- Closes one end of a furnace's round shell, holds the insulation in and locates a removable end cover. One design serves both ends.
- Datum: the shell's end edge and axis; angles from the lowest line.
- Shell: bore 420.2 mm. Insulation ends 45 mm inside.
- Cover: a band 415.6 mm across pushes in to 8 mm inside the edge.
- Through the middle: a ceramic guide 104 mm across and six live 16 mm rods on a 140 mm circle.
- The face carries terminal posts and two cover pillars, beyond 124 mm radius.
- Through shell and plate: seven M4 spacers 30 mm in, at 40.4°, 87° and 133.5° both ways and at 180°; a 16 mm cable bush 22 mm in, at 0°; M6 bolts 23 mm in, at 18° both ways.
- Bolts: at one end clamped under 22 mm washers; at the other in fixed 12 mm bushes, sliding 4.5 mm each way.
- Load: 165 N a bolt.
- Annual need: 120.

A dished plate with its rim pointing outward puts every nut and bolt within reach once the cover is off. The rim also doubles the shell where it bears on the base. I spin it from 1.21 mm 304, as 120 a year do not pay for a press tool.

The rim is 419.4 mm across, 0.4 mm clear of the shell all round. Beyond the shell's edge it flares at 30° for 3 mm. The flare leads the cover's band in, and the rim then leaves it 0.7 mm all round. At its lip the flare is wider than the shell's bore, so the plate cannot slip too far inside.

The central hole is 200 mm. It keeps the steel more than 20 mm from the live rods.

Both bolt openings are slots of 21 × 13 mm. They give the bushes their travel, and a 22 mm washer still covers them at the clamped end. One plate therefore fits both ends.

CAD program (OpenSCAD, mm):

```openscad
// End plate. Its face on the insulation is z = 0, and z points out of the furnace:
// the shell's end edge is at z = 45, and its lowest line at 270 degrees.

$fn = 96;

LENGTH = 940;  // of base, shell and guard alike
CRADLE_ANGLE = 18;
TOP = 90;
BOTTOM = 270;
SADDLE_ANGLES = [BOTTOM - CRADLE_ANGLE, BOTTOM + CRADLE_ANGLE];
SHELL_R = 211;
SHELL_T = 0.91;
BORE_R = SHELL_R - SHELL_T;
// dished end plates
PLATE_X = 425;
PLATE_T = 1.21;
PLATE_HOLE = 200;
PLATE_PLAY = 0.4;
PLATE_R = BORE_R - PLATE_PLAY;
SPIN_R = 3;  // inside corner of the spun pieces
// beyond the shell, an end plate's rim opens to lead the cover's band in
RIM_FLARE = 3;
FLARE_ANGLE = 30;
BOLT_X = 447;
BOLT_SLOT = [21, 13];  // in both rims and in the shell's right end: 4.5 each way round a slide bush
BUSH_X = 448;
BUSH_HOLE = 16.5;
SPACER_L = 15;
GUARD_T = 1.21;
GUARD_R = SHELL_R + SPACER_L;  // inside
GUARD_PITCH = 8;
GUARD_STEP = GUARD_PITCH / (GUARD_R + GUARD_T / 2) * 180 / PI;
GUARD_SCREW_X = 440;
GUARD_SCREW_ROWS = 23;
SPACER_ANGLES = [for (k = [-3:3]) TOP + k * GUARD_SCREW_ROWS * GUARD_STEP];
CLEAR_M4 = 4.5;

// On a cylinder about z, looking outward.
module radial(angle, r, along) {
    rotate([0, 0, angle]) translate([r, 0, along]) rotate([0, 90, 0]) children();
}

function arc(centre, r, from, to, steps) =
    [for (i = [0:steps]) let (a = from + (to - from) * i / steps) centre + r * [cos(a), sin(a)]];

// One side of a dish's section, from the hole to the lip, at a depth inset into the sheet.
function dish_side(r, depth, t, hole, flare, inset) =
    let (bend = SPIN_R + t)
    concat(
        [[hole / 2, inset]],
        arc([r - bend, bend], bend - inset, -90, 0, 8),
        arc([r + bend, depth - bend * tan(FLARE_ANGLE / 2)], bend + inset, 180, 180 - FLARE_ANGLE, 3),
        [[r + flare * tan(FLARE_ANGLE) - inset * cos(FLARE_ANGLE), depth + flare + inset * sin(FLARE_ANGLE)]]
    );

// A spun disc on z = 0 with its rim rising; a flare opens beyond that depth.
module dish(r, depth, t, hole, flare) {
    outside = dish_side(r, depth, t, hole, flare, 0);
    inside = dish_side(r, depth, t, hole, flare, t);
    rotate_extrude($fn = 240)
        polygon(concat(outside, [for (i = [len(inside) - 1:-1:0]) inside[i]]));
}

// [angle, distance from the middle, diameter] of the round holes through the shell and an end plate's rim.
function rim_holes() = concat(
    [for (angle = SPACER_ANGLES) [angle, GUARD_SCREW_X, CLEAR_M4]],
    [[BOTTOM, BUSH_X, BUSH_HOLE]]
);

module bolt_slots(along, depth) {
    for (angle = SADDLE_ANGLES)
        radial(angle, SHELL_R, along)
            translate([0, 0, -depth])
                linear_extrude(height = depth)
                    hull()
                        for (side = [-1, 1])
                            translate([side * (BOLT_SLOT[0] - BOLT_SLOT[1]) / 2, 0])
                                circle(d = BOLT_SLOT[1]);
}

difference() {
    dish(PLATE_R, LENGTH / 2 - PLATE_X, PLATE_T, PLATE_HOLE, RIM_FLARE);
    for (hole = rim_holes())
        radial(hole[0], BORE_R, hole[1] - PLATE_X)
            translate([0, 0, -2 * PLATE_T])
                cylinder(h = 2 * PLATE_T, d = hole[2]);
    bolt_slots(BOLT_X - PLATE_X, 3 * PLATE_T);
}
```
